Three identical two-step gears in each foot of a toy slow a small motor by 2.5 to 1 apiece, 300,000 a year in all. Each runs on a fixed 2 mm steel pin, 10.5 mm from the axes before and behind it; it is driven by 12 teeth of module 0.5 (20°, profile shift +0.2) and drives 30 teeth (shift −0.2) that are 2.5 mm wide and lie 3 mm further along the pin than its own driven teeth. The first turns at up to 4,400 rpm, the last passes on about 6 N at the teeth when the toy is held fast, and no one will ever oil them.

The neighbours fix the teeth: 30 are driven and 12 drive, both of module 0.5, so (30 + 12) × 0.5 / 2 gives the 10.5 mm between axes. The pinion has a shift of +0.2, which lessens the undercut of so few teeth. The wheel has −0.2, so the distance stays the same.

Acetal runs dry on steel, and injection moulding makes both steps and the bore at once. Straight teeth draw without turning the part. The mould is parted at the wheel's face.

The wheel is 2.5 mm wide and the pinion stands 3.3 mm above it, so it covers the whole width of the next wheel, which passes 0.5 mm clear. At 6 N, a tooth 2.5 mm wide bends at about 6 / (2.5 × 0.5 × 0.3) = 16 MPa, which is modest for acetal. The 2.12 mm bore leaves 0.12 mm of play, and 1.4 mm of wall remains under the pinion's teeth.

The model, in FreeCAD:

```python
"""Compound gear."""

import math
import FreeCAD as App
import Part
from FreeCAD import Vector

MODULE, PINION_TEETH, WHEEL_TEETH, SHIFT, BACKLASH = 0.5, 12, 30, 0.2, 0.12
GEAR_FACE = 2.5
GEAR_STEP = 3
GEAR_PIN = 2


def polar(at, length, angle):
    return at[0] + length * math.cos(math.radians(angle)), at[1] + length * math.sin(math.radians(angle))


def toothed(teeth, shift, foot, top, module=MODULE):
    """Involute teeth, 20 degrees, the first along X."""
    pitch = module * teeth / 2
    base, root, tip = pitch * math.cos(math.radians(20)), pitch + module * (shift - 1.25), pitch + module * (shift + 1)
    roll = lambda r: math.tan(math.acos(base / r)) - math.acos(base / r)
    half = lambda r: math.degrees((module * (math.pi / 2 + 2 * shift * math.tan(math.radians(20))) - BACKLASH / 2) / (2 * pitch) + roll(pitch) - roll(max(r, base)))
    spot = lambda r, k, way: Vector(*polar((0, 0), r, 360 * k / teeth + way * half(r)), foot)
    start, edges = max(base, root + 0.1), []
    for k in range(teeth):
        edges += [
            Part.makeLine(spot(root, k, -1), spot(start, k, -1)),
            Part.Arc(*(spot(r, k, -1) for r in (start, (start + tip) / 2, tip))).toShape(),
            Part.makeLine(spot(tip, k, -1), spot(tip, k, 1)),
            Part.Arc(*(spot(r, k, 1) for r in (tip, (start + tip) / 2, start))).toShape(),
            Part.makeLine(spot(start, k, 1), spot(root, k, 1)),
            Part.makeLine(spot(root, k, 1), spot(root, k + 1, -1)),
        ]
    return Part.Face(Part.Wire(edges)).extrude(Vector(0, 0, top - foot))


height = GEAR_STEP + GEAR_FACE + 0.3
wheel = toothed(WHEEL_TEETH, -SHIFT, 0, GEAR_FACE)
pinion = toothed(PINION_TEETH, SHIFT, GEAR_FACE, height)
part = wheel.fuse(pinion).removeSplitter()
part = part.cut(Part.makeCylinder(GEAR_PIN / 2 + 0.06, height + 2, Vector(0, 0, -1)))

result = part
Part.show(result)
```
